- Sits between the foot of a porcelain post insulator and the steel beam that it is bolted to, and keeps the hard steel off the brittle porcelain.
- Insulator foot: a ground face 108 across. A steel insert of 34 diameter, cemented in its middle, stands 1 proud of that face.
- An M20 bolt pulls the insert hard against the beam.
- Beam: a folded channel whose front is flat over a height of 81 only; beyond that it curves away. At four posts of every six its front ends sideways 30 from the bolt's axis, and the flange of the frame's side, welded to the beam, carries on flush from there.
- Side forces on the post rock the foot with up to 138 N m.
- Indoors, dry, never removed.
- 6,000 a year.

The insert already carries the bolt's clamping force metal to metal. What is left is a gap of 1 mm round it, and the pad fills that so the porcelain gets an even seat when the post is rocked.

Pressboard 1 thick does it: it gives a little under high spots, and doesn't creep away as soft rubber would. A plain ring is cut from sheet with a steel-rule die, which is cheap for 6,000 a year.

The bore is 35, to pass over the 34 insert. The outside is 80, so that the ring stays within the beam's 81 of flat and off the bend. At the four outer posts its last 10 lies on the flange of the frame's side; any weld on that seam must be ground flush under the ring, or it makes a ridge there. If the ring alone took the 138 N m, only its pressed half would carry, as it can't pull, and its edge would see 2 x 138,000/48,400 = 5.7 MPa, which is still little for pressboard.

CAD program (FreeCAD, mm):

```python
"""Foot pad. Keeps the steel off the porcelain."""

import FreeCAD as App
import Part
from FreeCAD import Vector

POST_PAD = 1
FOOT_PAD = (35, 80)


def sleeve(bore, d, length):
    outer = Part.makeCylinder(d / 2, length)
    return outer.cut(Part.makeCylinder(bore / 2, length))


result = sleeve(*FOOT_PAD, POST_PAD)
Part.show(result)
```
